The vertical ram of a workpiece loader is a steel tube, 180 mm square with an 8 mm wall. Its lower end needs a tool interface to ISO 9409-1: an 80 mm pilot, six M10 on a 125 mm circle, and a 10 mm locating pin on that circle, midway between two screws.

The swivel head below weighs about 75 kg. It holds a 150 kg part whose centre can lie 308 mm to the side, which adds 453 N m. Cables and air hoses come down inside the tube into the head. Coolant splashes the joint. Twelve a year.

The interface is standard, so the work lies in joining it to the tube. A 20 mm plate of S355, the ram's own steel, welds on directly. At 190 mm square it stands 5 mm proud of the tube all round, a ledge for a fillet weld.

The blank is laser-cut and the screw holes are drilled. The pilot locates the head, so it is bored on the mill, and the pin hole reamed, only after the plate is welded to the tube: the weld's shrinkage would pull a finished H7 bore out of size. It goes right through and doubles as the passage for the lines. A 0.5 mm lead-in helps the spigot to enter.

The side load pulls the worst screw with about 4 × 453 / (6 × 0.125) = 2.4 kN, plus 0.4 kN of weight. That is little for M10, and 20 mm of plate gives up to two diameters of thread.

The part in FreeCAD (millimetres):

```python
"""Ram flange."""

import math
import FreeCAD as App
import Part
from FreeCAD import Vector

Z = Vector(0, 0, 1)
ORIGIN = Vector(0, 0, 0)
LEAD_IN = 0.5
DOWEL = 10
RAM_FLANGE = (190, 190, 20)
TOOL_CIRCLE, TOOL_PILOT = 125, 80  # ISO 9409-1-125-6-M10


def circle(diameter, count, start=0):
    """A bolt circle."""
    turns = [math.radians(start + 360 * k / count) for k in range(count)]
    return [Vector(diameter / 2 * math.cos(t), diameter / 2 * math.sin(t), 0) for t in turns]


def holes(body, points, along, diameter, depth):
    return body.cut([Part.makeCylinder(diameter / 2, depth, p, along) for p in points])


def seats(body, points, along, diameter, depth):
    """H7 bores with a lead-in."""
    body = holes(body, points, along, diameter, depth)
    return body.cut([Part.makeCone(diameter / 2 + LEAD_IN, diameter / 2, LEAD_IN, p, along) for p in points])


def plate(size, radius=5):
    length, width, height = size
    box = Part.makeBox(length, width, height, Vector(-length / 2, -width / 2, 0))
    corners = [e for e in box.Edges if abs(e.CenterOfMass.z - height / 2) < 1e-6]
    return box.makeFillet(radius, corners)


TOOL_SCREWS, TOOL_PIN = circle(TOOL_CIRCLE, 6, 30), [Vector(-TOOL_CIRCLE / 2, 0, 0)]


def make_ram_flange():
    flange = plate(RAM_FLANGE, 20)
    flange = seats(flange, [ORIGIN], Z, TOOL_PILOT, RAM_FLANGE[2])
    flange = seats(flange, TOOL_PIN, Z, DOWEL, RAM_FLANGE[2])
    flange = holes(flange, TOOL_SCREWS, Z, 10, RAM_FLANGE[2])
    return flange.removeSplitter()


result = make_ram_flange()
Part.show(result)
```
